This is the first gear of a robot vacuum cleaner's wheel drive, fixed on the motor's shaft.

- Datum: the motor's front face, along its shaft.
- The shaft is 2 mm across, knurled, and reaches 8 mm out.
- The gear case's floor covers the motor up to 1.8 mm. Two screw heads, 5.6 mm across, stand on it 8.5 mm from the axis.
- It drives a plastic wheel of 34 teeth, module 0.6, pressure angle 20°, profile shift −0.3. That wheel's axis is 13.8 mm away, and its teeth lie between 2.3 and 4.8 mm.
- The ratio of this stage is 34 to 12.
- Torque is up to 9 N mm at the motor's current limit, in both directions. Speed is up to 6,000 rpm.
- It runs without service, in a closed case with a little grease.
- 600,000 a year, two in each robot.

Acetal runs quietly against a plastic wheel and is moulded to size, with no cutting of teeth.

Twelve teeth at 20° would be undercut, because the limit is about 17. A profile shift of (17 − 12)/17 = 0.29 cures that, so I use +0.3. It cancels the wheel's −0.3 and keeps the centre distance at 0.6 × 46/2 = 13.8 mm.

Tooth force is 9 N mm / 3.6 mm = 2.5 N. Over the wheel's 2.5 mm face, with a form factor of 0.3, that gives under 6 MPa. Strength does not set the length; the grip on the shaft does. The pinion is 4.6 mm long, nearly twice what the mesh needs, and its bore is 1.96 mm for a press fit over the knurl. About 2 mm of plastic remains between bore and tooth root. A 45° chamfer leads the shaft in. The tips, 8.8 mm across, clear the screw heads by 1.3 mm.

CAD program (CadQuery, mm):

```python
"""Wheel pinion. z = 0 is its end next to the motor, 2.2 mm out from the motor's front face."""

import math
import cadquery as cq

GRIP = 0.04
WHEEL_MODULE = 0.6
PINION_TEETH = 12
SHIFT = 0.3
BACKLASH = 0.12
PINION_FACE = 4.6
PIN_D = 2


def polar(r, angle):
    return r * math.cos(math.radians(angle)), r * math.sin(math.radians(angle))


def teeth(module, count, shift):
    """Involute gear of 20 degrees; a tooth points along x."""
    pitch, angle = module * count / 2, math.radians(20)
    base, tip, root = pitch * math.cos(angle), pitch + module * (1 + shift), pitch - module * (1.25 - shift)

    def half(r):
        roll = math.acos(base / max(r, base))
        return math.degrees((module * (math.pi / 2 + 2 * shift * math.tan(angle)) - BACKLASH / 2) / (2 * pitch) + math.tan(angle) - angle - math.tan(roll) + roll)

    flank = (root, (root + tip) / 2, tip)
    outline = cq.Workplane("XY")
    for k in range(count):
        at = k * 360 / count
        a, b, c = (polar(r, at - half(r)) for r in flank)
        d, e, f = (polar(r, at + half(r)) for r in flank[::-1])
        outline = outline.lineTo(*a) if k else outline.moveTo(*a)
        outline = outline.threePointArc(b, c).lineTo(*d).threePointArc(e, f)
    return outline.close()


result = (
    teeth(WHEEL_MODULE, PINION_TEETH, SHIFT)
    .extrude(PINION_FACE)
    .faces("<Z")
    .workplane(origin=(0, 0, 0))
    .cskHole(PIN_D - GRIP, PIN_D + 0.5, 90)
)
```
